The front shell of a toy astronaut's head covers a gearbox and carries the face; 60,000 a year are pushed on by children. In mm left, up and forward from the head's centre, the gearbox has radii of 18.3 round the centre and 13.7 round a point 15 up, and 2.5 mm sockets at (±7.3, −7, 17.6); cheeks of 20.2 and 15.2 radius begin 12.3 to each side, and are cut away round the face's axis by a cone of 14.4 radius at 12.9 forward and 12.9 radius at 21.1 forward. The face, a 22.8 mm disc with a knurled spigot 20 across and 1.6 long, seats at (0, 6.6, 20.2), a panel's neck rises just behind the centre, and waist supports pass below up to 11 forward.

Neck and waist supports set where the shell may end: it starts 2 mm forward of the centre above and 12.5 mm forward below. It is 11.7 mm wide to each side, which leaves 0.6 mm to the cheeks, and follows their outline with a crown of 0.8 mm across the middle.

ABS is moulded to a 1.1 mm wall, drawn forward. Two knurled pegs on short posts point back into the gearbox, along the same draw.

The face needs a firm seat that the thin, curved shell doesn't have. A raised conical ring surrounds it, 14.1 mm in radius at the back and 12.6 at the front, so it leaves the mould. At the sides it reaches nearly 1 mm past the cheeks' edges, into their cutouts, which clear it by 0.3 mm. Inside, a 23 mm recess takes the disc with 0.1 mm to spare all round, and a 20 mm bore grips the spigot's knurl. A groove above, 0.3 mm deep, suggests a lamp.

CAD program (FreeCAD, mm):

```python
"""Helmet."""

import math
import FreeCAD as App
import Part
from FreeCAD import Vector

DRAFT = 1
FINE_DRAFT = 0.6  # the shell's sides
WALL = 1.1
PEG = 2.5
PEG_L = 3.2
CRUSH = 0.2  # a push fit is so tight over its knurl or ribs, whose crests yield and leave about 15 MPa in the boss
FLUTE = 0.25
LEAD_IN = 0.3
PLAY = 0.2  # across the face's recess
ENGRAVED = 0.3  # depth of dimples and grooves
UPPER_LOBE = 15  # centre of the head's upper lobe over the lower one
HELMET_PEG, HELMET_SEAT = (7.3, -7), 17.6
HEAD_R = (20.2, 15.2)  # lower and upper lobe
SEAM = (11.7, 12.3)  # the helmet ends, the head side begins
HELMET_CROWN = 0.8
HELMET_ENDS = (2, 12.5)  # forward of the centre: above and below
LAMP_AT, LAMP, LAMP_GROOVE = 23.5, (11, 4.6), 1
FACE_AT = (6.6, 20.2)  # up, forward
FACE_R = 11.4
FACE_SPIGOT, FACE_SPIGOT_L = 20, 1.6
BEZEL_R, BEZEL_Z = (12.6, 14.1), (0.6, -7)  # at its front and its back


def polar(r, angle, about=(0, 0)):
    return (about[0] + r * math.cos(math.radians(angle)), about[1] + r * math.sin(math.radians(angle)))


def bearing(a, b):
    return math.degrees(math.atan2(b[1] - a[1], b[0] - a[0]))


def both(place):
    return [(-place[0], place[1]), place]


FACE_PLACE = Vector(0, *FACE_AT)


def belt(a, ra, b, rb, x):
    """Two circles and their common tangents, as a wire at x; the points are (z, y)."""
    along, spread = bearing(a, b), math.degrees(math.acos((ra - rb) / math.dist(a, b)))

    def point(r, angle, about):
        z, y = polar(r, angle, about)
        return Vector(x, y, z)

    a1, a2, a3 = [point(ra, along + turn, a) for turn in (spread, 180, -spread)]
    b1, b2, b3 = [point(rb, along + turn, b) for turn in (-spread, 0, spread)]
    return Part.Wire([
        Part.Arc(a1, a2, a3).toShape(),
        Part.LineSegment(a3, b1).toShape(),
        Part.Arc(b1, b2, b3).toShape(),
        Part.LineSegment(b3, a1).toShape(),
    ])


def slot(width, height, at, start, length):
    """An upright slot of that overall size, centred on x = 0, y = at."""
    r = height / 2
    half = width / 2 - r
    p1, p2 = Vector(-half, at - r, start), Vector(half, at - r, start)
    p3, p4 = Vector(half, at + r, start), Vector(-half, at + r, start)
    wire = Part.Wire([
        Part.LineSegment(p1, p2).toShape(),
        Part.Arc(p2, Vector(half + r, at, start), p3).toShape(),
        Part.LineSegment(p3, p4).toShape(),
        Part.Arc(p4, Vector(-half - r, at, start), p1).toShape(),
    ])
    return Part.Face(wire).extrude(Vector(0, 0, length))


def drawn(diameter, start, end, taper):
    """A disc extruded from one height to another, narrowing by the draft."""
    r, length = diameter / 2, abs(end - start)
    far_r = r - length * math.tan(math.radians(taper))
    return Part.makeCone(r, far_r, length, Vector(0, 0, start), Vector(0, 0, math.copysign(1, end - start)))


def peg(diameter=PEG, length=PEG_L, post=0.0, crests=6, crush=CRUSH):
    """A straight-knurled peg with a lead-in that points down from z = 0, under a post of that length."""
    radii = ((diameter + crush) / 2, diameter / 2 - FLUTE)
    points = [Vector(*polar(radii[k % 2], k * 180 / crests), -length) for k in range(2 * crests)]
    body = Part.Face(Part.makePolygon(points + points[:1])).extrude(Vector(0, 0, length))
    tip_r = radii[1] - 0.05
    body = body.common(Part.makeCone(tip_r, tip_r + length, length, Vector(0, 0, -length)))
    if post:
        body = body.fuse(drawn(diameter + 1.2, 0, post, -DRAFT))
    return body


def lobes(radii, inset, x):
    return belt((0, 0), radii[0] - inset, (0, UPPER_LOBE), radii[1] - inset, x)


def bezel():
    """The helmet's raised ring round the face."""
    (front_r, back_r), (front, back) = BEZEL_R, BEZEL_Z
    body = Part.makeCone(back_r, front_r, front - back, Vector(0, 0, back))
    return body.makeFillet(0.6, [e for e in body.Edges if e.BoundBox.ZMin > front - 0.01])


def helmet_body(inset=0.0):
    """The head's outline, crowned from side to side."""
    reach = BEZEL_R[1] + 1
    fall = HELMET_CROWN * (1 - (reach / SEAM[1]) ** 2)
    sections = [lobes(HEAD_R, inset - crown, x) for x, crown in ((-reach, fall), (0, HELMET_CROWN), (reach, fall))]
    return Part.makeLoft(sections, True, False, False, 8)


above, below = HELMET_ENDS
reach = 2 * HEAD_R[0]

groove = slot(*LAMP, LAMP_AT, above, HEAD_R[0])
groove = groove.cut(slot(*[size - 2 * LAMP_GROOVE for size in LAMP], LAMP_AT, above, HEAD_R[0]))
groove = groove.cut(helmet_body(ENGRAVED))

post_limit = helmet_body(WALL / 2)
posts = [peg(post=PEG_L).translated(Vector(*at, HELMET_SEAT)).common(post_limit) for at in both(HELMET_PEG)]

profile = [(reach, above), (0, above), (-1, below), (-reach, below), (-reach, reach), (reach, reach), (reach, above)]
helmet = Part.Face(Part.makePolygon([Vector(-SEAM[1], y, z) for y, z in profile])).extrude(Vector(2 * SEAM[1], 0, 0))

# the sides narrow forward
side = SEAM[0] + 0.1
front_side = side - (reach - above) * math.tan(math.radians(FINE_DRAFT))
profile = [(-side, above), (side, above), (front_side, reach), (-front_side, reach), (-side, above)]
sides = Part.Face(Part.makePolygon([Vector(x, -reach, z) for x, z in profile])).extrude(Vector(0, 2 * reach, 0))

helmet = helmet.common(sides).common(helmet_body())
helmet = helmet.cut(groove)
helmet = helmet.fuse(bezel().translated(FACE_PLACE)).removeSplitter()
helmet = helmet.cut(helmet_body(WALL))

# the face's seat, its recess and the socket for its spigot
helmet = helmet.fuse(drawn(FACE_SPIGOT + 3 * WALL, 0, -FACE_SPIGOT_L + 0.1, 10).translated(FACE_PLACE)).removeSplitter()
spigot_r = FACE_SPIGOT / 2
for tool in (
    drawn(2 * FACE_R + PLAY, 0, PEG_L, -3),
    Part.makeCylinder(spigot_r, FACE_SPIGOT_L - LEAD_IN, Vector(0, 0, -FACE_SPIGOT_L)),
    Part.makeCone(spigot_r, spigot_r + LEAD_IN, LEAD_IN, Vector(0, 0, -LEAD_IN)),
    drawn(FACE_SPIGOT + 0.05, -FACE_SPIGOT_L, BEZEL_Z[1], -DRAFT),
):
    helmet = helmet.cut(tool.translated(FACE_PLACE))

result = helmet.fuse(posts).removeSplitter()
Part.show(result)
```
